- Stands between a clamping screw and a thin plastic bottle, so that the screw doesn't dent or scratch it.
- Datum: the bottle's top line, z = 0.
- Bottle: 57 mm in diameter, PET, wall 0.8 mm.
- Screw: M4, vertical, with a plain point 3 mm in diameter and 2.5 mm long below its shoulder. This part stays on the point when the screw is backed off, and turns with it.
- Clamping bar above: the roof of its notch is at z = 5.5; the notch is 30 mm wide.
- Load: about 20 N by hand.
- One per year.

This part turns against the bottle under load, so it is acetal, which slides well and is softer than the steel screw. It is turned from 12 mm rod. The bottle is then touched along 12 mm, four times the width of the bare 3 mm point.

The height of 5 mm fits under the bar's notch with 0.5 mm to spare.

The hole is 2.95 mm in diameter, so the 3 mm point is a press fit and needs no other fastening. It is 2.7 mm deep at full size, a little more than the point's length, so the load passes through the screw's shoulder and not its tip. A slightly smaller drilled end goes 0.6 mm deeper, and 1.7 mm of acetal remains below it.

The part in build123d (millimetres):

```python
"""Pressure pad. Pressed on the screw's dog point, up to its shoulder; it spreads the load on the bottle."""

from build123d import *

REAM_SHORT = 0.6
PAD_D, PAD_H, PAD_GRIP, TIP_D, TIP_L = 12, 5, 0.05, 3, 2.5
LOW = (Align.CENTER, Align.CENTER, Align.MIN)
HIGH = (Align.CENTER, Align.CENTER, Align.MAX)

with BuildPart() as pad:
    Cylinder(PAD_D / 2, PAD_H, align=LOW)
    with Locations((0, 0, PAD_H)):
        CounterSinkHole((TIP_D - PAD_GRIP) / 2, TIP_D / 2 + 0.2, TIP_L + 0.2, 90)
        Cylinder(TIP_D / 2 - 0.1, TIP_L + 0.2 + REAM_SHORT, align=HIGH, mode=Mode.SUBTRACT)

result = pad.part
```
